The upper jaw of a locking C-clamp stands rigidly on the clamp's sheet-steel frame and carries a rocking pad at its tip. Its root sits between two cheeks 8.3 mm apart, on a 5 mm cross pin that is the datum. The frame's back offers a rest 21 mm behind the pin and 7 mm above it, falling 6° rearward. The lower jaw swings between the same cheeks, on a pivot 16 mm behind the pin and 11 mm below it; its hub has a radius of 8 mm, and when shut its upper edge runs forward and down from the hub at 34°. The pad turns on a 4.4 mm rivet 92.9 mm ahead and 9.4 mm up; its ears are 9 mm apart, and its 2 mm sole has its outer face 13.3 mm below the rivet. With the clamp shut, the sole falls 3.7° rearward; from there the jaw itself must stop the pad at 30° inward and 8° outward. The work presses the pad upward with 2 kN, reaches 50 mm in behind the 26.5 mm long sole, and may carry a 35 mm upstand. We need 50,000 a year, for damp workshops, and the works has no coining press.

A load of 2 kN on so long an arm calls for a strong steel and a deep section. The jaw is drop forged in 42CrMo4 and hardened to 46 HRC, after brazing, since the 1,100 °C of the copper braze would undo any earlier hardening. Where the spine meets the upper arm it is about 19 mm deep, and bending there is roughly 2,000 x 82 / (8.2 x 19² / 6) = 330 MPa for a straight beam. The bend's inner radius of only 11 mm raises this about 1.46 times at the inside, to some 490 MPa, still well below the roughly 1,300 MPa at which the hardened steel yields.

The die parts in the middle plane, with 5° of draft and 1 mm edge radii. Without a coining press, one side is faced to bring the jaw to 8.2 mm. That leaves 0.05 mm a side between the cheeks, a gap that copper braze fills. A heel rests on the frame's back and helps the pin hold the jaw in place for brazing.

At the tip, a sloping flank stops the pad at 30° inward and a square heel at 8° outward. Between them, a rounded nose stands just clear of the sole and backs it under an overload. An oval recess, 0.8 mm deep, marks each side of the spine.

CAD program (FreeCAD, mm):

```python
"""Fixed jaw.

x runs rearward, y up and z across the clamp, from the jaw's middle plane.
The origin is not the cross pin, which lies at (-16, 8); A is the lower jaw's pivot.
"""

from math import copysign, cos, degrees, radians, tan
import FreeCAD as App
import Part
from FreeCAD import Vector

A = (0, -3)
SHEET = 2
FIXED_T = 8.2
REACH, PAD_TILT = 110, 3.7  # from A to the middle of the pads
PAD_H = 13.3
PAD = (App.Placement(Vector(*A, 0), App.Rotation(Vector(0, 0, 1), -PAD_TILT))
       * App.Placement(Vector(-REACH, 0.04, 0), App.Rotation()))
PAD_PIVOT = tuple(PAD.multVec(Vector(0, PAD_H, 0)))[:2]
SWING_IN, SWING_OUT = 30, 8  # degrees; thick work needs 25 inward, and a pad that fell further outward would land on its toe
TIP_W, HEEL_X, NOSE_GAP = 22.4, 9, 0.2  # the pad turns on its rivet, and the jaw's nose backs its sole under an overload


def flank(x, swing):
    """The height of a jaw's tip above the pad's face, where the sole lies on it at the end of its swing."""
    return PAD_H - (PAD_H - SHEET) / cos(radians(swing)) + x * tan(radians(swing))


TIP = [(TIP_W / 2, flank(TIP_W / 2, SWING_IN), 1.5), (4, flank(4, SWING_IN), 8), (0, SHEET + NOSE_GAP / 2, 8),
       (-HEEL_X, flank(HEEL_X, SWING_OUT), 1.5), (-HEEL_X, 6.5, 1.5), (-TIP_W / 2, 8.7, 2)]
TIP_PLACED = [(*tuple(PAD.multVec(Vector(x, y, 0)))[:2], r) for x, y, r in TIP]
DRAFT, EDGE_R, RECESS = 5, 1, 0.8
FIXED_JAW = [*TIP_PLACED, (-113.8, 27, 20), (-112.4, 61.8, 16), (-72, 70, 240), (-25.4, 68.8, 15), (-5, 28.3, 25), (5.5, 19.7, 2), (4.6, 15.1, 1.5), (-3, 15.9, 1.5),
             (-3, 6.9, 2), (-23, -6.3, 2), (-25.8, 17.7, 30), (-37, 49.8, 11), (-70, 49, 150), (-94.3, 45.5, 12), (-99.8, 29, 25)]
PANEL_AT, PANEL_L, PANEL_W, PANEL_TURN = (-20.8, 36.8), 17.5, 6, 110  # oval recess of the fixed jaw
PIN = (-16, 8)
PIN_HOLE = 4.98
BORE = {"Pad rivet": 4.5}
FIXED_HOLES = [(PIN, PIN_HOLE), (PAD_PIVOT, BORE["Pad rivet"])]


def outline(arcs):
    """A flat face within arcs (start, middle, end) joined by straight lines."""
    edges = []
    for arc, following in zip(arcs, arcs[1:] + arcs[:1]):
        edges += [Part.Arc(*arc).toShape(), Part.LineSegment(arc[-1], following[0]).toShape()]
    return Part.Face(Part.Wire(edges))


def drafted(corners, height):
    """A solid from clockwise corners (x, y, radius), drafted from the middle plane: flat flanks and conical corners."""
    up = Vector(0, 0, 1)
    rise = up * height
    inset = height * tan(radians(DRAFT))
    bottom, top, sides = [], [], []
    for before, (x, y, radius), after in zip(corners[-1:] + corners[:-1], corners, corners[1:] + corners[:1]):
        corner = Vector(x, y, 0)
        u = (corner - Vector(before[0], before[1], 0)).normalize()
        v = (Vector(after[0], after[1], 0) - corner).normalize()
        turn = u.cross(v)
        r = copysign(radius, -turn.z)  # negative in a hollow corner
        n_u, n_v = u.cross(up), v.cross(up)  # both point into the jaw
        centre = corner + (n_u + n_v) * (r / (1 + u.dot(v)))
        normals = (n_u, (n_u + n_v).normalize(), n_v)
        bottom.append([centre - n * r for n in normals])
        top.append([centre + rise + n * (inset - r) for n in normals])
        slope = Part.LineSegment(bottom[-1][0], top[-1][0]).toShape()
        sides.append(slope.revolve(centre, turn.normalize(), degrees(u.getAngle(v))))
    for low, high, next_low, next_high in zip(bottom, top, bottom[1:] + bottom[:1], top[1:] + top[:1]):
        edge = Part.makePolygon([low[-1], next_low[0], next_high[0], high[-1], low[-1]])
        sides.append(Part.Face(edge))
    shell = Part.Compound([outline(bottom), outline(top), *sides])
    shell.sewShape()
    return Part.makeSolid(shell)


def oval_boss():
    """The die's boss for the oval recess, its top at z = 0 and its length along y."""
    r_top = PANEL_W / 2
    r_floor = r_top - RECESS * tan(radians(15))
    y = (PANEL_L - PANEL_W) / 2
    end = Part.makeCone(r_floor, r_top, RECESS, Vector(0, y, -RECESS), Vector(0, 0, 1), 180)
    other_end = end.rotated(Vector(0, 0, 0), Vector(0, 0, 1), 180)
    section = Part.makePolygon([Vector(-r_floor, -y, -RECESS), Vector(r_floor, -y, -RECESS),
                                Vector(r_top, -y, 0), Vector(-r_top, -y, 0), Vector(-r_floor, -y, -RECESS)])
    middle = Part.Face(section).extrude(Vector(0, 2 * y, 0))
    boss = middle.multiFuse([end, other_end]).removeSplitter()
    floor = min(boss.Faces, key=lambda f: f.CenterOfMass.z)
    return boss.makeFillet(0.5, floor.Edges)


def fixed_jaw_half():
    """What one die forms of the jaw: drafted from the middle plane, edges rounded, with the oval recess."""
    height = FIXED_T / 2
    body = drafted(FIXED_JAW, height)
    face = max(body.Faces, key=lambda f: f.CenterOfMass.z)
    body = body.makeFillet(EDGE_R, face.Edges)
    boss = oval_boss()
    boss.Placement = App.Placement(Vector(*PANEL_AT, height), App.Rotation(Vector(0, 0, 1), PANEL_TURN - 90))
    return body.cut(boss)


half = fixed_jaw_half()
whole = half.fuse(half.mirror(Vector(0, 0, 0), Vector(0, 0, 1)))

for centre, d in FIXED_HOLES:
    whole = whole.cut(Part.makeCylinder(d / 2, 40, Vector(*centre, -20)))

result = whole
Part.show(result)
```
